Design the holder for one 14500 button-top lithium cell on a robot car's circuit board, so that a reversed cell makes no contact; 10,000 a year. The cell is 14.2 to 14.5 mm across and 49.2 to 50.5 mm long, with a plus button 5.4 mm across and 1.2 mm high; from the holder's middle at the board's face, two folded contacts of 0.3 mm strip stand 27.4 mm out at each end, 15.2 mm high, with shanks 6.4 mm wide, barbed by 0.2 mm on each edge, and tails soldered into the board, the minus one pushing the cell with up to 11.3 N and the plus one's free crest 24.35 mm out. A second holder lies alongside at 16.2 mm pitch, the board's rim limits the length to 61 mm, a 1.7 mm locating hole is 28 mm toward plus and 7.1 mm to the right, seen from above with plus ahead, and a flat fuse on the board needs a gap 4 mm wide across the middle.

Polarity is settled by shape. At the plus end two shoulders stand either side of a 7 mm slot, with faces about 23.95 mm from the middle. The 5.4 mm button passes between them and reaches its contact. A reversed cell's flat end stops on the shoulders, 0.4 mm short of the contact's crest.

The bay is injection moulded in PA6, which is tough enough for pressed-in contacts. It measures 60 x 16 mm, which leaves 0.2 mm to its neighbour, and it is 15.3 mm high, enough to shield the contacts.

The cradle is 14.5 mm across and ends near the cell's middle with no lips. The minus contact's push holds the cell, and fingers can lift it out. Each end block has a slot for the contact, with a groove that grips its shank.

A 5 x 4.5 mm notch gives the fuse its width, but the cell hangs 1.1 mm above the board there, so the fuse with its solder must stay lower than that. Hollows underneath thin the floor and the ends. In the corners they go up to 13 mm, because with 11 mm the end blocks would stay solid above them, about 3.5 mm thick, and could sink. That leaves 2.3 mm on top and about 1 mm to the sloping sides; the tops may still dent slightly, but nothing bears on them. A 1.5 mm peg locates the bay before soldering.

The part in build123d (millimetres):

```python
"""Cell bay."""

from math import radians, tan
from build123d import *

UP = (Align.CENTER, Align.CENTER, Align.MIN)
DRAFT = 0.6  # degrees; the contacts' wells, grooves and tail holes and the peg are straight
CELL_L = 50.3
BUTTON_H = 1.2
BAY_L, BAY_W, BAY_H, BAY_ROOM, CRADLE_D, BAY_FLOOR = 60, 16, 15.3, 52, 14.5, 1.1
SHOULDER_Z, TOWER_TOP_W, NOTCH_W, NOTCH_H = 10, 12.4, 5, 4.5
SLOT_W, SILL_H, LEDGE_H, LEDGE_DEPTH = 7, 5.5, 3.8, 1.1
KEY_T, KEY_H, KEY_LEAD = 1.2, 11.5, 1.5  # shoulders at the plus end, between which only the button passes
PEG_AT = (-28, 7.1)
PEG_D = 1.5
PEG_L = 1.4
CONTACT_X = 27.4
CONTACT_T = 0.3
NECK_W = 4.4
TAIL_W = 1.2
SHANK_W = 6.4


def lean(height):
    """How far a drafted wall leans over this height."""
    return height * tan(radians(DRAFT))


def rod(diameter, z0, z1, points=((0, 0),), mode=Mode.ADD):
    """Adds upright cylinders to the part in hand."""
    with Locations(*[(x, y, z0) for x, y in points]):
        Cylinder(diameter / 2, z1 - z0, align=UP, mode=mode)


def block(width, depth, z0, z1, points=((0, 0),), angle=0, mode=Mode.ADD):
    """Adds upright boxes to the part in hand."""
    with Locations(*[Pos(x, y, z0) * Rot(Z=angle) for x, y in points]):
        Box(width, depth, z1 - z0, align=UP, mode=mode)


CRADLE_Z = BAY_FLOOR + CRADLE_D / 2
SILL_X = CONTACT_X + CONTACT_T / 2
SHANK_Z = BAY_FLOOR + 0.2
KEY_X = BUTTON_H - CELL_L / 2  # the cell's shoulder


def bay_block():
    """The bay's outer shape."""
    with BuildPart() as body:
        with BuildSketch():
            Rectangle(BAY_L, BAY_W)
        extrude(amount=BAY_H, taper=DRAFT)
        with BuildSketch(Plane.YZ):  # the ends narrow toward the top
            with Locations((0, SHOULDER_Z)):
                Rectangle(BAY_W + 2, SHOULDER_Z, align=(Align.CENTER, Align.MAX))
            Polygon((-BAY_W / 2, SHOULDER_Z), (BAY_W / 2, SHOULDER_Z), (TOWER_TOP_W / 2, BAY_H), (-TOWER_TOP_W / 2, BAY_H), align=None)
        extrude(amount=BAY_L, both=True, mode=Mode.INTERSECT)
    return body.part


def bay_underside():
    """What is hollowed from below: the notch across the middle, the cradle's flanks and the four corners."""
    flank = (BAY_ROOM - NOTCH_W) / 2 - 2 * BAY_FLOOR
    with BuildPart() as hollows:
        with BuildSketch():
            with GridLocations((BAY_ROOM + NOTCH_W) / 2, BAY_W - 2 * BAY_FLOOR - 3, 2, 2):
                Rectangle(flank, 3)
        extrude(amount=NOTCH_H, taper=2 * DRAFT)
        with Locations((0, 0, CRADLE_Z)):
            Cylinder(CRADLE_D / 2 + BAY_FLOOR, BAY_L, rotation=(0, 90, 0), mode=Mode.SUBTRACT)
        with BuildSketch():
            Rectangle(NOTCH_W, BAY_W + 2)
        extrude(amount=NOTCH_H, taper=DRAFT)
        with BuildSketch():
            with GridLocations((BAY_L + BAY_ROOM) / 2, SLOT_W + 3.6, 2, 2):
                Rectangle(1.8, 1.6)
        extrude(amount=SHOULDER_Z + 3, taper=DRAFT)  # high enough to thin the end blocks' tops, clear of their sloping sides
    return hollows.part


with BuildPart() as room:
    with BuildSketch(Plane.YZ):
        with Locations((0, CRADLE_Z)):
            Circle(CRADLE_D / 2)
            Rectangle(BAY_W + 2, BAY_H, align=(Align.CENTER, Align.MIN))
    extrude(amount=BAY_L / 2, both=True)
    with BuildSketch():
        Rectangle(BAY_ROOM, BAY_W + 4)
    extrude(amount=BAY_H + 1, taper=-DRAFT, mode=Mode.INTERSECT)
with BuildPart() as seat:  # for one contact: a slot, a well with a groove each side for the shank, a hole for the tail
    with BuildSketch(Plane.XY.offset(SILL_H)):
        with Locations((CONTACT_X, 0)):
            Rectangle(8, SLOT_W)
    extrude(amount=BAY_H, taper=-DRAFT)
    with BuildSketch(Plane.XY.offset(LEDGE_H)):
        with Locations((BAY_L / 2, 0)):
            Rectangle(2 * LEDGE_DEPTH, SLOT_W - 2 * lean(SILL_H - LEDGE_H))
    extrude(amount=SILL_H - LEDGE_H, taper=-DRAFT)
    with BuildSketch(Plane.XY.offset(SHANK_Z)):
        with Locations((SILL_X, 0)):
            Rectangle(2, NECK_W + 0.4, align=(Align.MAX, Align.CENTER))
            Rectangle(CONTACT_T, SHANK_W, align=(Align.MAX, Align.CENTER))
    extrude(amount=SILL_H)
    block(1.2, TAIL_W + 0.4, 0, SILL_H, [(SILL_X - 0.6, 0)])
with BuildPart() as key:  # two shoulders, which the slot parts
    with BuildSketch(Plane.XY.offset(BAY_FLOOR)):
        with Locations((KEY_X, 0)):
            Rectangle(BAY_ROOM / 2 + KEY_X + 1, SLOT_W + 2 * KEY_T, align=(Align.MAX, Align.CENTER))
    extrude(amount=KEY_H - BAY_FLOOR, taper=DRAFT)
    chamfer(key.edges().group_by(Axis.Z)[-1].sort_by(Axis.X)[-1], KEY_LEAD)
    with BuildSketch():
        Rectangle(BAY_L, SLOT_W - 2 * lean(SILL_H))
    extrude(amount=BAY_H, taper=-DRAFT, mode=Mode.SUBTRACT)
with BuildPart() as bay:
    add(bay_block())
    add(room.part, mode=Mode.SUBTRACT)
    add(key.part)
    with PolarLocations(0, 2):
        add(seat.part, mode=Mode.SUBTRACT)
    add(bay_underside(), mode=Mode.SUBTRACT)
    rod(PEG_D, -PEG_L, 0, [PEG_AT])
    chamfer(bay.edges().group_by(Axis.Z)[0], 0.3)

result = bay.part
```
